Upright wall of a driverless stacker, between the electronics in front and the lifting mast behind. 300 a year, dry indoor use. Datum: floor under the steering axis; x rearward, z up, in mm.

- Mast channels meet its rear face, x = 100, at y ±185 to ±215. Rollers load each with opposed forces of 2.1 kN, 195 apart.
- It stands on a floor plate, z = 40, and straddles a drive bay: outer faces y ±160, top z = 247.
- Bumper ends meet it at y ±351, up to z = 115.
- Battery, 17 kg: M6 at y ±264, z 371 and 541.
- Covers slide on from the front and drop 10. Their studs have shoulders 7 across and 7 long and 11 mm heads, and end at (±305, 1,004) and (±294, 1,132).
- Inside of covers: y ±328, leaning in 5° above z = 880.
- Scanners look through at (±270, 150), field 80 × 20.
- A lift-drive plate 116 wide crosses centrally from z = 1,090.
- In front, M5 holds the electronics plate at (±258, 690 and 990), the side panels at (±299, 568 and 948) and a cable hanger at (-80, 908 and 952); M4 holds a speaker at (-260, 225 and 275) and a braking chopper at (260, 208 and 292).
- Behind, M4 holds the energy chain's end at (60, 670 and 682). Two M12 × 1 lift switches screw in at (-62, 311.5 and 1,011.5).
- M5 screws pass through from behind into the lower band at (±316, 205 and 275), and into the hung covers at (±316, 390) and (±298, 1,084), which locks them.
- Cables pass in 28 mm grommets at (±95, 1,140), (-86, 1,060) and (60, 740).

The wall ties the mast to the frame and carries most of what hangs inside the body, so it is one welded plate. I use 6 mm S235, laser cut flat and then drilled and tapped. Six millimetres gives the battery's M6 screws one diameter of thread, and leaves 1 mm of the studs' shoulders for paint and play.

The bottom is cut out 320.4 mm wide up to z = 247.2, which leaves 0.2 mm round the drive bay for welding. Below z = 115 the plate widens to ±351 mm to meet the bumper. Above that it stays about 2 mm inside the covers and follows their lean.

A gate 126 mm wide, open at the top, gives the lift-drive plate 5 mm each side. Two 88 × 24 mm windows clear the scanners' fields.

For the covers, each keyhole has a 12 mm round entry above a 7.6 mm slot: the heads pass, the cover drops 10 mm, and the shoulders hold it.

CAD program (CadQuery, mm):

```python
"""Bulkhead."""

import math
import cadquery as cq

NOSE_X, NOSE_R, NOSE_ANGLE = -146, 1520, 9  # bowed front of the body in plan
CORNER_R, SIDE_DRAFT = 105, 3
COVER_T = 4  # ABS, after forming
FLARE, FLARE_Z = 12, (300, 352)  # the shell's hem swells to lap the lower band
LEAN_Z, LEAN = 880, 5  # shell and cap lean in above this height
CAP_EDGE_R = 16


def sin(a):
    return math.sin(math.radians(a))


def cos(a):
    return math.cos(math.radians(a))


def tan(a):
    return math.tan(math.radians(a))


def skin_out(z):
    """How far the skin stands outside the plan outline at a height."""
    if z > LEAN_Z:
        return -(z - LEAN_Z) * tan(LEAN)
    return FLARE * min(max((FLARE_Z[1] - z) / (FLARE_Z[1] - FLARE_Z[0]), 0), 1)


def side_y(x, z, inset=0):
    """Half width of the skin on its flat side."""
    out = skin_out(z) - inset
    a, b = NOSE_ANGLE, 90 - SIDE_DRAFT
    bow = cq.Vector(NOSE_X + NOSE_R - (NOSE_R + out) * cos(a), (NOSE_R + out) * sin(a))
    centre = bow + cq.Vector(cos(a), -sin(a)) * (CORNER_R + out)
    end = centre + cq.Vector(-cos(b), sin(b)) * (CORNER_R + out)
    return end.y + (x - end.x) * tan(SIDE_DRAFT)


CLEARANCE, BASE_T, PLATE_T, WALL_T = 25, 15, 12, 8  # 25 mm under the base
BASE_TOP = CLEARANCE + BASE_T
BAY_HALF = 152
DECK_Z = 235
DECK_TOP = DECK_Z + PLATE_T
MAST_X = 100
MAST_TOP = 1090
BULKHEAD_T, BULKHEAD_TOP = 6, 1171
BULKHEAD_X = MAST_X - BULKHEAD_T
BELT_GATE = (63, MAST_TOP - 20)
FLANK_WINDOW, FLANK_WINDOW_AT = (88, 24), (270, 150)  # each front scanner looks back through the bulkhead, along its side of the fork
SKIRT_OUT = 14
SKIRT_T = 4
SKIRT_TOP = 115
BAND_SCREWS = [(y, z) for y in (-316, 316) for z in (205, 275)]
STRIP_Z = 758
STRIP_SCREWS = [(y, STRIP_Z + z) for y in (-299, 299) for z in (-190, 190)]
BLOCK_SCREW_IN = 13
BLOCK_Z = (390, 1005, 1085, 1133)
STUD_SHOULDER, STUD_HEAD, KEYHOLE_RISE = 7, 11, 10  # each cover hangs in two keyholes by shoulder screws in its upper blocks
STROKE = 700
CARRIAGE_TOP = 319
BRACKET_T = 15
END_SWITCH_Y = -62
WIRE_Y = -86
CHAIN_Y = (60, 130)
CHAIN_Z = 690
ANCHOR_SCREWS = [(CHAIN_Y[0], CHAIN_Z - z) for z in (8, 20)]
POST_Y = 95
POST_HOLE_Z = (1140, 1500)
BULKHEAD_HOLE, BULKHEAD_HOLES = 28, [(-POST_Y, POST_HOLE_Z[0]), (POST_Y, POST_HOLE_Z[0]), (WIRE_Y, MAST_TOP - 30),
    (CHAIN_Y[0], CHAIN_Z + 50)]  # cable ways
TRAY_H = 84
BATTERY_Z = DECK_TOP + TRAY_H
BATTERY_SCREWS = [(y, z) for y in (-264, 264) for z in (40, 210)]
HANGER_EYE = (-70, -62, 930)
HANGER_SCREWS = [(HANGER_EYE[1] - 18, HANGER_EYE[2] + z) for z in (-22, 22)]
PANEL_SCREWS = [(y, z) for y in (-258, 258) for z in (690, 990)]
WALL_UNITS = {"speaker": ((56, 36, 30), [(-260, 250)]), "chopper": ((60, 70, 35), [(260, 250)])}  # screwed to the bulkhead: width, height, depth; then y and z of each
UNIT_EAR = 7
CLEAR = {3: 3.4, 4: 4.5, 5: 5.5, 6: 6.6, 8: 9, 12: 13}
SIDES = (-1, 1)


def block_places():
    """The screw axes of the cover blocks, each flat on the inside of the skin, as (y, z)."""
    places = []
    for z in BLOCK_Z:
        lean = LEAN if z > LEAN_Z else 0
        y = side_y(BULKHEAD_X, z, COVER_T) - BLOCK_SCREW_IN * cos(lean)
        places += [(s * y, z - BLOCK_SCREW_IN * sin(lean)) for s in SIDES]
    return places


def screwed_blocks():
    return block_places()[:2] + block_places()[4:6]


def hung_blocks():
    return block_places()[2:4] + block_places()[6:]


def ears(units):
    """Where cased units are screwed on, as (y, z)."""
    return [(y, z + s * (size[1] / 2 + UNIT_EAR)) for size, places in units.values() for y, z in places for s in SIDES]


def half(z):
    return math.floor(side_y(BULKHEAD_X, z, COVER_T + 2))


tongue = BAY_HALF + WALL_T + 0.2
skirt = round(side_y(BULKHEAD_X, LEAN_Z) + SKIRT_OUT + SKIRT_T)
side = [(tongue, DECK_TOP + 0.2), (tongue, BASE_TOP), (skirt, BASE_TOP), (skirt, SKIRT_TOP), (half(LEAN_Z), SKIRT_TOP), (half(LEAN_Z), LEAN_Z),
    (half(BULKHEAD_TOP), BULKHEAD_TOP), (BELT_GATE[0], BULKHEAD_TOP), BELT_GATE]

wall = (
    cq.Workplane("YZ", origin=(BULKHEAD_X, 0, 0))
    .polyline([*side, *((-y, z) for y, z in reversed(side))])
    .close()
    .extrude(BULKHEAD_T)
)
for (y, z), r in ((side[3], 4), (side[6], CAP_EDGE_R), (side[8], 6)):
    for s in SIDES:
        corner = (BULKHEAD_X + BULKHEAD_T / 2, s * y, z)
        wall = wall.edges(cq.selectors.NearestToPointSelector(corner)).fillet(r)

windows = (
    cq.Workplane("YZ", origin=(BULKHEAD_X, 0, 0))
    .pushPoints([(s * FLANK_WINDOW_AT[0], FLANK_WINDOW_AT[1]) for s in SIDES])
    .rect(*FLANK_WINDOW)
    .extrude(BULKHEAD_T)
    .edges("|X")
    .fillet(4)
)
wall = wall.cut(windows)

wall = (
    wall.faces(">X")
    .workplane(origin=(MAST_X, 0, 0))
    .pushPoints(BULKHEAD_HOLES)
    .hole(BULKHEAD_HOLE)
    # keyholes
    .pushPoints([(y, z + KEYHOLE_RISE) for y, z in hung_blocks()])
    .hole(STUD_HEAD + 1)
    .pushPoints([(y, z + KEYHOLE_RISE / 2) for y, z in hung_blocks()])
    .slot2D(KEYHOLE_RISE + STUD_SHOULDER, STUD_SHOULDER + 0.6, 90)
    .cutBlind(-BULKHEAD_T)
    # screw holes
    .pushPoints(ANCHOR_SCREWS + ears(WALL_UNITS))
    .hole(4)
    .pushPoints(STRIP_SCREWS + PANEL_SCREWS + HANGER_SCREWS)
    .hole(5)
    .pushPoints([(y, BATTERY_Z + z) for y, z in BATTERY_SCREWS])
    .hole(6)
    .pushPoints(BAND_SCREWS + screwed_blocks())
    .hole(CLEAR[5])
    # end switches
    .pushPoints([(END_SWITCH_Y, CARRIAGE_TOP - BRACKET_T / 2 + z) for z in (0, STROKE)])
    .hole(12)
)

result = wall
```
